In a two-stage planetary reducer, this part takes the torque of the first stage's three planets and passes it to the sun gear of the second.

- Datum: the axis, and the face toward the planets.
- Planet pins: three, 10 m6, on a 56.25 mm circle, pressed in from the planets' side. They must stand square.
- Three M5 screws on a 66 mm circle, midway between the pins, come from the planets' side and reach 5 mm past the datum face.
- Sun gear: 24 teeth, module 1.25, its tips ground to 31.54 mm at this end. It is pressed in and must not slip.
- Torque 22.5 N m at peak, at 680 rpm, in grease.
- Room: 88 mm across; the next part stands 7.7 mm behind the datum face.
- 30,000 a year.

The torque is modest: 22.5 N m over three pins at 28.1 mm is 267 N each. A flat disc of S355, blanked on a press, carries that without heat treatment.

At 6 mm thick it gives the pins a seat and the M5 threads about one diameter of grip, and it stays 1.7 mm clear of the next part. The outside of 84 mm leaves 2 mm all round.

The sun's own teeth serve as the spline. The disc is broached with 24 matching gaps, 31.5 mm across, and the sun's ground tips are 0.04 mm tight in them, which centres it. The pin holes are bored and reamed to 9.98 mm in the same set-up as the centre, because blanked holes would not place the pins well enough. A countersink on the planets' side leads each pin in.

The model, in CadQuery:

```python
"""Carrier disc. Flat on z = 0, the face away from the planets; the brief's datum face is z = 6."""

import math
import cadquery as cq

LEAD = 0.5  # lead-in chamfers
FIT = 0.04
SNUG = 0.02
MODULE, PRESSURE_ANGLE, BACKLASH = 1.25, 20, 0.08  # spur teeth for the broach
RING_TEETH, SUN1_TEETH, SUN2_TEETH = 72, 18, 24
PLANET1_TEETH = (RING_TEETH - SUN1_TEETH) // 2
ORBIT1 = MODULE * (SUN1_TEETH + PLANET1_TEETH) / 2
CARRIER_D = 84
DISC_T = 6
POST_PCD = 66
PIN_D = 10
SPLINE_D, SPLINE_BORE = 31.5, 28.4  # the sun's own teeth, topped


def bolt_circle(pcd, count, start=0):
    turns = [math.radians(start + 360 * k / count) for k in range(count)]
    return [(pcd / 2 * math.cos(a), pcd / 2 * math.sin(a)) for a in turns]


def half_tooth(teeth, r, thinner):
    """Half the angle of an involute tooth at radius r, in degrees."""
    pitch_r, angle = MODULE * teeth / 2, math.radians(PRESSURE_ANGLE)
    here = math.acos(min(pitch_r * math.cos(angle) / r, 1))
    return math.degrees((math.pi * MODULE / 2 - thinner) / 2 / pitch_r + math.tan(angle) - angle - math.tan(here) + here)


def polar(r, angle):
    return r * math.cos(math.radians(angle)), r * math.sin(math.radians(angle))


def flank_radii(inner, outer):
    return [inner + (outer - inner) * (k / 5) ** 1.5 for k in range(6)]


def broach_flank(teeth, bore, major, thinner):
    """One side of a broached gap, as (radius, angle)."""
    return [(r, half_tooth(teeth, r, thinner)) for r in flank_radii(bore / 2 - 0.1, major / 2)]


def broached_gaps(teeth, bore, major, thinner):
    """The gaps of internal teeth, DISC_T deep; one lies on +x."""
    flank = broach_flank(teeth, bore, major, thinner)
    left, right = [polar(r, a) for r, a in flank], [polar(r, -a) for r, a in flank]
    gap = (
        cq.Workplane("XY")
        .moveTo(*left[0])
        .spline(left[1:], includeCurrent=True)
        .threePointArc((major / 2, 0), right[-1])
        .spline(right[-2::-1], includeCurrent=True)
        .close()
        .extrude(DISC_T)
    )
    return cq.Workplane("XY").polarArray(0, 0, 360, teeth).eachpoint(gap.val())


SPLINE_GAPS = (SUN2_TEETH, SPLINE_BORE, SPLINE_D, BACKLASH - FIT)
PINS1 = bolt_circle(2 * ORBIT1, 3)
POSTS = bolt_circle(POST_PCD, 3, 60)
PIN_HOLE = PIN_D - SNUG

disc = (
    cq.Workplane("XY")
    .circle(CARRIER_D / 2)
    .circle(SPLINE_BORE / 2)
    .pushPoints(POSTS)
    .circle(5 / 2)  # tapped M5
    .extrude(DISC_T)
    .cut(broached_gaps(*SPLINE_GAPS))
    .faces(">Z")
    .workplane(origin=(0, 0, DISC_T))
    .pushPoints(PINS1)
    .cskHole(PIN_HOLE, PIN_D + 2 * LEAD, 90)
)

result = disc
```
